The left side of a quadcopter's nose joins the frame plates and shields the camera. Datum: centre plane, top of the bottom plate, front lower screw; x left, y aft, z up, in mm.

- Faces: camera side at x 10, side guard against x 16.
- Front edges: the bottom plate, 2.5 mm thick, ends at y -2.5, and the front top plate at y 2.6. A soft bumper lies under the nose at z -2.5 and turns up along it, from y -10.6 to y -13.9 at z 3.7.
- M3 screws at x 13.2. From below: y 0 at z 0, and y 51.2 at z 7 (middle plate). From above, at z 30: y 8.2, 24.5 and 34.7.
- Guard, M2 from outside: (y, z) 43.2, 22.5 and 49.2, 14.9.
- Camera: it pivots at y -3.9, z 19.2; its glass reaches y -17.6. It hangs on a soft hexagonal insert, 22 x 21 mm round y -1, z 15, 2 mm deep in the cheek, with an M2 screw from inside at y 12.9, z 14.8. Its screws are turned from outside.

A nose-first drop puts 410 N on each cheek. The lens sees wide. 3,000 a year.

One plate, 6 mm thick, fills the space between camera and guard and acts as a post between the frame plates. It must take 410 N on its nose and hold M2 and M3 threads, so I mill it from 7075-T6 and anodise it black.

The nose runs out to y -19.2, which is 1.6 mm ahead of the glass. Its inner edge has a 2.4 mm bevel to keep it out of the wide picture. A hexagonal opening, about 25 x 24 mm, takes the insert and leaves the camera's screws within reach, with their heads below the outer face.

Behind it, a window lightens the upper beam. The web above that window is 3 mm deep, and the middle top screw's thread runs right through it. Below, the cheek arches between a front foot on the bottom plate and a rear leg on the middle plate. Guard threads go through the full 6 mm. The small step in the top edge, at y 1.2, is only 1.4 mm high. With 0.8 mm on its upper corner, its inside radius would shrink to 0.76 mm, and a 2 mm cutter would not fit; so I round that corner by 0.2 mm, which leaves the full 1.1 mm inside. This radius ends at y 2.3, 0.3 mm ahead of the front top plate.

The part in FreeCAD (millimetres):

```python
"""Left cheek. The brief's datum lies at y -86.5, z 11 here; x is the same."""

import math
import FreeCAD as App
import Part
from FreeCAD import Vector

ARM_T = 5
BOTTOM_T = 2.5
MIDDLE_T = 2
STANDOFF_H = 23
Z_ARM = 11                                  # top of the bottom plate
Z_BOTTOM = Z_ARM - BOTTOM_T
Z_MOTOR = Z_ARM + ARM_T
Z_DECK = Z_MOTOR + MIDDLE_T
Z_TOP = Z_DECK + STANDOFF_H
ROUT_R = 1.1                                # least inside radius for a 2 mm cutter
POST_X = 13.2
CHEEK_FOOT_Y = -35.3
NOSE_SCREW_Y, BASE_SCREWS_Y, CAGE_SCREW_Y = -86.5, (-78.3, -62), -51.8
CHEEK_X, CHEEK_T, CHEEK_BEVEL, CHEEK_CHAMFER = 10, 6, 2.4, 0.6
CHEEK_NOSE = [(-97, Z_BOTTOM + 0.3), (-106.3, 26), (-98, 40.7)]
CHEEK_BROW = [*CHEEK_NOSE[1:], (-85.3, 42.4)]    # its rear corner has only 0.2, so that the step of 1.4 has room for ROUT_R
CHEEK_EDGE = [(*CHEEK_NOSE[0], 1.5), (*CHEEK_NOSE[1], 4), (*CHEEK_NOSE[2], 2), (*CHEEK_BROW[2], 0.2), (-85.3, Z_TOP), (-43.5, Z_TOP, 1), (-31.7, 23, 2), (-31.7, Z_DECK, 0.8), (-39, Z_DECK, 0.8),
              (-39, 22, 3), (-47.3, 35, 2), (-73.5, 23, 2), (-79.7, Z_ARM, 0.8), (-89.9, Z_ARM), (-89.9, Z_BOTTOM + 0.3, 0.8)]
CHEEK_HEXAGON = [(-101.9, 26), (-95.7, 37.5), (-82.7, 38.6), (-76.3, 26.8), (-83.2, 14), (-95, 14)]
CHEEK_WINDOW = [(-76, 38), (-76, 35), (-72.2, 28.9), (-55.2, 35.8), (-55.2, 38)]
GUARD_SCREWS = [(-43.3, 33.5), (-37.3, 25.9)]
INSERT_SCREW = (-73.6, 25.8)


def outline(corners, radius):
    """A face at CHEEK_X from corners (y, z) or (y, z, radius); a radius shrinks where its edges are too short for it."""
    points = [Vector(CHEEK_X, *c[:2]) for c in corners]
    count = len(points)
    ways = [(points[(i + 1) % count] - points[i]).normalize() for i in range(count)]
    turns = [math.acos(max(-1, min(1, ways[i - 1].dot(ways[i])))) for i in range(count)]
    wish = [(c[2] if len(c) > 2 else radius) * math.tan(t / 2) if t > 1e-3 else 0 for c, t in zip(corners, turns)]
    room = [min(1, (points[(i + 1) % count] - points[i]).Length / max(wish[i] + wish[(i + 1) % count], 1e-9)) for i in range(count)]
    reach = [wish[i] * min(room[i - 1], room[i]) for i in range(count)]
    edges = []
    for i in range(count):
        start, end = points[i] - ways[i - 1] * reach[i], points[i] + ways[i] * reach[i]
        if reach[i]:
            middle = points[i] + (ways[i] - ways[i - 1]).normalize() * (reach[i] * math.tan(turns[i] / 4))
            edges.append(Part.Arc(start, middle, end).toShape())
        onward = points[(i + 1) % count] - ways[i] * reach[(i + 1) % count]
        if (onward - end).Length > 1e-6:
            edges.append(Part.LineSegment(end, onward).toShape())
    return Part.Face(Part.Wire(edges))


def wedge(x, way, start, end, size):
    """The waste of a bevel on the edge at x through start and end (y, z); way is the x direction into the cheek."""
    start, end = Vector(x, *start), Vector(x, *end)
    along = (end - start).normalize()
    across = Vector(way, 0, 0)
    inward = along.cross(Vector(1, 0, 0))
    corners = [(-1, -1), (size + 1, -1), (-1, size + 1), (-1, -1)]
    points = [start - along * 30 + across * u + inward * v for u, v in corners]
    return Part.Face(Part.makePolygon(points)).extrude(along * 60)


CHEEK_TAPS = [(BASE_SCREWS_Y[0], Z_TOP, -1, 4.5), (BASE_SCREWS_Y[1], Z_TOP, -1, 3.7), (CAGE_SCREW_Y, Z_TOP, -1, 4.5), (NOSE_SCREW_Y, Z_ARM, 1, 3.8), (CHEEK_FOOT_Y, Z_DECK, 1, 5.3)]
INSERT_TAP = 3.7
hand = 1

thickness = Vector(CHEEK_T, 0, 0)
part = outline(CHEEK_EDGE, ROUT_R).extrude(thickness)
part = part.cut(outline(CHEEK_HEXAGON, 2.5).extrude(thickness))
part = part.cut(outline(CHEEK_WINDOW, ROUT_R).extrude(thickness))

outside = max(part.Faces, key=lambda face: face.CenterOfMass.x)
windows = [wire for wire in outside.Wires if not wire.isSame(outside.OuterWire)]
part = part.makeChamfer(CHEEK_CHAMFER, [edge for window in windows for edge in window.Edges])

for start, end in zip(CHEEK_BROW, CHEEK_BROW[1:]):    # the outer chamfer of the brow
    part = part.cut(wedge(CHEEK_X + CHEEK_T, -1, start, end, CHEEK_CHAMFER))
for start, end in zip(CHEEK_NOSE, CHEEK_NOSE[1:]):    # the bevel keeps the nose out of the camera's view
    part = part.cut(wedge(CHEEK_X, 1, start, end, CHEEK_BEVEL))

for y, z, way, depth in CHEEK_TAPS:
    part = part.cut(Part.makeCylinder(3 / 2, depth, Vector(POST_X, y, z), Vector(0, 0, way)))
for y, z in GUARD_SCREWS:
    part = part.cut(Part.makeCylinder(2 / 2, CHEEK_T, Vector(CHEEK_X, y, z), Vector(1, 0, 0)))
part = part.cut(Part.makeCylinder(2 / 2, INSERT_TAP, Vector(CHEEK_X, *INSERT_SCREW), Vector(1, 0, 0)))

if hand < 0:
    part = part.mirror(Vector(0, 0, 0), Vector(1, 0, 0))

result = part
Part.show(result)
```
